This open-topped box carries about 0.5 kg of electronics ahead of a drone's front beam and keeps water out. Datum: the centre of the beam's front face, x sideways, y forward, z up, in mm. The beam has M4 threads at x ±141 and ±158, z −24, 0 and 22. Leads leave it through grommets with 25 mm flanges at (±14, −15) and (±20, 15.5), and 31 mm flanges at (±52, −10) and (±88, −10), in x and z; the flanges stand 2 mm proud. A circuit board rests at z = −46 on four M3 inserts, at x ±77, y 20 and 82. Two pump leads come up at x ±29, y 10. A lid's edge runs through (0, 132, −4), (±104, 121, −4), (±120, 90, 15) and (±123, 21, 38), then level to the beam and across its face, with 2.7 mm for a seal beneath. Heat needs a breather. Pesticide and daily washing; 400 a year.

A box with a back wall, board posts and ribs is a moulding. Glass-filled nylon gives the stiffness, with a general wall of 2.5 mm. The flanks and front lean inward toward the floor by 10 to 27°, so the core and cavity release easily there. The mould also needs three slides: one behind for the upright back face and its holes, and one on each side for the pockets round the ribs.

The back wall spreads into tabs about 3 mm thick for the twelve screws. Their holes are 4.8 mm, to allow for scatter in shrinkage. Two thin ribs on each side tie the tabs to the flanks. The lead holes are 24 and 30 mm, 1 mm less than the grommets' flanges, so the wall grips each flange round its rim and seals there.

Four round posts rise 10.5 mm from the floor and take the board's inserts. The floor has three 10 mm holes: two for the pump leads' seals and one for a breather. The rim follows the lid's edge 2.7 mm lower, which leaves the seal its gap.

The model, in CadQuery:

```python
"""Nose shell, where it stands on the drone: the beam's front face is centred on (0, -182, 512), and forward is -y."""

import math
import cadquery as cq

ARM_Z = 512  # height of the arm axes
SIDES = (1, -1)
BEAM_W = 30
BEAM_H = 72
PLATE_T = 2
DECK_Z = ARM_Z + BEAM_H / 2 + PLATE_T
FRONT_Y = -167
MAIN_WAY, REAR_WAY, FRONT_WAY = (14, 497, 20), (52, 502, 25), (88, 502, 25)  # x, z and diameter of the beam's cable ways into the nose
SOCKET_PITCH, SIGNAL_Z = 10, 527.5
NOSE_WAYS = {"Main": MAIN_WAY, "Rear": REAR_WAY, "Front": FRONT_WAY, "Signal": (2 * SOCKET_PITCH, SIGNAL_Z, 20)}
GROMMETS = {10: (7, 14), 12: (8, 16), 20: (15, 25), 25: (19, 31), 35: (28, 42)}  # hole: bore and flange
SHELL_WALL, SHELL_ROUND = 2.5, 5
GASKET_GAP = 2.7
NOSE_BACK = FRONT_Y - BEAM_W / 2
NOSE_FLOOR = 453
SEAM = [(0, -314, 508), (104, -303, 508), (120, -272, 527), (123, -203, DECK_Z)]
NOSE_LEANS = (27, 16, 10)
TAB_X, TAB_Z0, TAB_T, TAB_DRAFT = 167, 479, 3, 0.01  # the tabs thin outward and downward
TAB_HOLE = 4.8  # ISO 273 coarse, for the scatter of the shrinkage from tab to tab
NOSE_SCREWS = [(s * x, z) for s in SIDES for x in (141, 158) for z in (488, 512, 534)]
NOSE_RIBS_Z, NOSE_RIB, NOSE_RIB_T = (500, 523), [(110, -215), (148, NOSE_BACK - 1.5)], 1.4
FLOOR_WAY, FLOOR_WAY_D, VENT_AT = (29, -192), 10, (0, -230)  # the pump leads' ways and the bay's vent
BOARD_Y = -233
BOARD_Z = 466
BOARD_HOLES = [(sx * 77, sy * 31) for sx in SIDES for sy in SIDES]


def both(half):
    """An outline from its half on the +x side."""
    return [*half, *((-x, y) for x, y in reversed(half) if x)]


def facet(a, b, lean, inset):
    """The plane through the seam from a to b that leans in by so many degrees upward (downward if negative); its normal points out."""
    run = cq.Vector(b) - cq.Vector(a)
    out = cq.Vector(run.y, -run.x, 0).normalized()
    normal = run.cross(cq.Vector(0, 0, 1) - out * math.tan(math.radians(lean))).normalized()
    return cq.Plane(cq.Vector(a) - normal * inset, normal=normal)


def cut_back(part, plane):
    """Removes all that lies on the outer side of a plane, within 500 mm of its origin."""
    return part.cut(cq.Workplane(plane).rect(1000, 1000).extrude(500))


def trim(part, points, leans, inset):
    """Cuts a part back to the facets along a seam, on both sides."""
    for a, b, lean in zip(points, points[1:], leans):
        part = cut_back(part, facet(a, b, lean, inset))
        part = cut_back(part, facet((-b[0], *b[1:]), (-a[0], *a[1:]), lean, inset))
    return part


def under_seam(rise=0, reach=400):
    """All that lies below the lid's lower edge, or so much higher."""
    points = [(-reach, SEAM[1][2]), *(p[1:] for p in SEAM[1:]), (0, DECK_Z), (0, DECK_Z - reach / 2), (-reach, DECK_Z - reach / 2)]
    return cq.Workplane("YZ", origin=(0, 0, rise)).polyline(points).close().extrude(reach, both=True)


def nose_form(inset):
    part = cq.Workplane("XY", origin=(0, NOSE_BACK - 200, NOSE_FLOOR + inset)).box(
        400, 200, DECK_Z - NOSE_FLOOR + 5, centered=(True, False, False)
    )
    part = trim(part, SEAM, [-lean for lean in NOSE_LEANS], inset)
    part = (
        part.edges()
        .filter(lambda e: e.Center().z < DECK_Z and e.Center().y < NOSE_BACK - 5)
        .fillet(SHELL_ROUND - inset)
    )
    if inset:
        part = cut_back(part, facet((100, NOSE_BACK, DECK_Z), (0, NOSE_BACK, DECK_Z), -0.6, inset))
    return part


def tab_face(x, z):
    return NOSE_BACK - TAB_T - TAB_DRAFT * (TAB_X - abs(x) + z - DECK_Z)


def tab_outline(z, end):
    points = both([(100, tab_face(100, z)), (end, tab_face(end, z)), (end, NOSE_BACK)])
    return cq.Wire.makePolygon([cq.Vector(x, y, z) for x, y in points], close=True)


def rib_edge(side, z):
    """The free edge of a rib between the shell's flank and its tab; the normal points out."""
    a, b = (cq.Vector(side * x, y, z) for x, y in NOSE_RIB)
    return cq.Plane((a + b) * 0.5, xDir=b - a, normal=(b - a).cross(cq.Vector(0, 0, side)))


tabs = cq.Solid.makeLoft([tab_outline(TAB_Z0, TAB_X - 2), tab_outline(DECK_Z, TAB_X)])
shell = nose_form(0).union(cq.Workplane(obj=tabs))

rib_end = cq.Plane((0, NOSE_BACK - 1, ARM_Z), normal=(0, 1, 0))
for s in SIDES:
    for z in NOSE_RIBS_Z:
        rib = cq.Workplane(rib_edge(s, z)).rect(math.dist(*NOSE_RIB), NOSE_RIB_T).extrude(-25, taper=-0.8)
        shell = shell.union(cut_back(rib, rib_end))

shell = shell.cut(nose_form(SHELL_WALL)).intersect(under_seam(-GASKET_GAP))

# the board's posts
post_h = BOARD_Z - NOSE_FLOOR - SHELL_WALL
post = cq.Solid.makeCone(4.2, 4, post_h)
posts = cq.Workplane("XY", origin=(0, BOARD_Y, NOSE_FLOOR + SHELL_WALL)).pushPoints(BOARD_HOLES)
shell = shell.union(posts.eachpoint(lambda loc: post.moved(loc), True))
shell = shell.cut(posts.circle(2).extrude(post_h))

# holes in the back and the tabs
back = cq.Workplane("XZ", origin=(0, NOSE_BACK, 0))
shell = shell.cut(back.pushPoints(NOSE_SCREWS).circle(TAB_HOLE / 2).extrude(TAB_T + 0.5))
for x, z, d in NOSE_WAYS.values():
    way = back.pushPoints([(s * x, z) for s in SIDES]).circle((GROMMETS[d][1] - 1) / 2).extrude(4)
    shell = shell.cut(way)  # these grip the grommets' flanges

# holes in the floor
shell = shell.cut(
    cq.Workplane("XY", origin=(0, 0, NOSE_FLOOR))
    .pushPoints([*both([FLOOR_WAY]), VENT_AT])
    .circle(FLOOR_WAY_D / 2)
    .extrude(SHELL_WALL)
)

result = shell
```
